- Carries one propeller of a toy quadcopter.
- Heights are from the floor, on the rotor axis.
- Two oiled bronze bushes, bore 2.0: z 15.4 to 17.4 and 23.2 to 25.2. The shaft goes in from above with its gear on; below the lower bush there is room down to z 8.
- Plastic gear hub, bore 1.94: z 25.2 to 35. It must neither slip nor creep up.
- Body: 3 mm hole from z 35.6 to 36.6.
- Propeller: plastic hub from z 37.1, its blind bore ending at z 46.9, pushed on by hand. It must not slip round.
- 6,500 rpm, 4.2 mN m, 0.4 N of lift.
- Crash: 10 N sideways at z 48.
- 400,000 a year.

The crash sets the material. Ten newtons at z 48 bend the shaft at the upper bush, 22.8 mm below, with about 310 MPa. Annealed wire would be close to staying bent, so I use 420 stainless and harden it.

At this number the blanks are cropped from wire and pointed on a header, which wastes almost nothing. The running lengths are then ground to 1.96 mm, for 0.04 mm of play in the bushes.

The length is 32 mm, from 0.5 mm below the lower bush to the end of the propeller's bore. A knurl from 12 to 18 mm up lies wholly inside the gear hub and holds it both ways. It stays above the upper bush and never has to pass one. At the top a flat, 4.5 mm long and 0.7 mm from the axis, turns the propeller. Both ends are pointed for easy entry.

CAD program (FreeCAD, mm):

```python
"""Rotor shaft. Its lower end is at z 0 here, which is 14.9 above the floor."""

import FreeCAD as App
import Part
from FreeCAD import Vector

SHAFT_D = 1.96
SHAFT_L = 32
KNURL_D, KNURL_SPAN = 2, (12, 18)  # under the gear; its crests, 0.1 proud, pass no bush and are drawn at the size of the wire
FLAT_AT, FLAT_L = 0.7, 4.5  # the flat on the tip drives the propeller


def turned(profile):
    """A solid of revolution from its half section."""
    corners = [(0, profile[0][1]), *profile, (0, profile[-1][1])]
    points = [Vector(r, 0, z) for r, z in corners]
    section = Part.Face(Part.makePolygon(points + points[:1]))
    return section.revolve(Vector(0, 0, 0), Vector(0, 0, 1), 360)


def shaft_profile(d):
    """Half section (r, z) of the rotor shaft, d across on both sides of its knurl."""
    start, end = KNURL_SPAN
    return [(d / 2 - 0.25, 0), (d / 2, 0.3), (d / 2, start - 0.2), (KNURL_D / 2, start), (KNURL_D / 2, end), (d / 2, end + 0.2), (d / 2, SHAFT_L - 0.3), (d / 2 - 0.25, SHAFT_L)]


shaft = turned(shaft_profile(SHAFT_D))
flat = Part.makeBox(SHAFT_D, SHAFT_D, FLAT_L, Vector(-SHAFT_D / 2, FLAT_AT, SHAFT_L - FLAT_L))

result = shaft.cut(flat)
Part.show(result)
```
